Needed: a cover for the contacts of an emergency stop on the roof of a welding positioner, 20 a year.

- The button is mounted in an upright steel plate. Its contact block, 30 mm wide and 40 mm high, stands 47 mm out of that plate, centred 60 mm above the roof.
- The cable comes up through a gland in the roof, 75 mm from the plate. The gland's body hangs under the roof; its locknut, 30 mm over its corners, lies on top. Locknut and cable must be inside the cover.
- The plate offers four M4 threads at ±97 mm from the button's centre line, 30 and 75 mm above the roof. The screws go in from the cover's side.
- A separate flat lid is welded on at 100 mm height. The roof closes the bottom.
- Grinding dust and spatter fall on it; it carries no load.
- An electrician must be able to take it off with one screwdriver.

The gland's locknut sets the depth. Its far corner lies about 90 mm from the plate, so the box is 100 mm deep outside and 98 mm inside. The width of 162 mm leaves room to bend the cable round to the contacts.

Nothing loads the box, so 2 mm DC01 sheet is enough; it folds cleanly and takes a neat weld for the lid. The blank is laser-cut and bent four times into a hat: a front, two sides and two ears that lie flat on the plate.

The ears reach out to ±106 mm. Their 4.5 mm holes, at ±97 mm, lie 16 mm outside the box's walls, so that a screwdriver runs straight past the side. Inside bend radii are 3 mm, and the screw heads sit on the flat beyond them.

Top and bottom stay open for the lid and the roof.

CAD program (build123d, mm):

```python
"""Top box, drawn lying on its front.

The front's outside is z = 0 and the plate's face z = 100. The roof is y = 0, and heights above it run along -y.
"""

from build123d import *

BEND_RATIO = 1.5  # inside radius of a bend, in thicknesses
CLEAR = {3: 3.4, 4: 4.5, 5: 5.5, 6: 6.6, 8: 9, 10: 11, 12: 13.5, 16: 17.5, 20: 22}
SHEET_T = 2
BOX_W = 160
BOX_D = 100
BOX_H = 100
BOX_EAR = 26
BOX_SCREWS = [(x * (BOX_W / 2 + 17), z) for x in (-1, 1) for z in (30, 75)]
BOX_LINE = [(-BOX_W / 2 - BOX_EAR, BOX_D - SHEET_T / 2), (-BOX_W / 2, BOX_D - SHEET_T / 2), (-BOX_W / 2, SHEET_T / 2), (BOX_W / 2, SHEET_T / 2), (BOX_W / 2, BOX_D - SHEET_T / 2), (BOX_W / 2 + BOX_EAR, BOX_D - SHEET_T / 2)]
CUT = Mode.SUBTRACT


def through(points, d):
    """Holes along z through the part that is being built."""
    with Locations(*points):
        Cylinder(d / 2, 1000, mode=CUT)


def folded_section(line, t):
    """Section, in XZ, of a sheet that is bent at right angles along this middle line."""
    line = [Vector(p) for p in line]
    normals = [(b - a).normalized().rotate(Axis.Z, 90) for a, b in zip(line, line[1:])]
    mitres = [normals[0], *(a + b for a, b in zip(normals, normals[1:])), normals[-1]]
    with BuildSketch(Plane.XZ) as section:
        Polygon(*[p - m * (t / 2) for p, m in zip(line, mitres)], *[p + m * (t / 2) for p, m in zip(line, mitres)][::-1], align=None)
        for k in range(1, len(line) - 1):
            inward = mitres[k] * (t / 2 * normals[k - 1].cross(normals[k]).Z)
            fillet(section.vertices().sort_by_distance(line[k] - inward)[0], (BEND_RATIO + 1) * t)
            fillet(section.vertices().sort_by_distance(line[k] + inward)[0], BEND_RATIO * t)
    return section.sketch


with BuildPart() as box:
    extrude(folded_section(BOX_LINE, SHEET_T), BOX_H)
    through([(x, -z) for x, z in BOX_SCREWS], CLEAR[4])

result = box.part
```
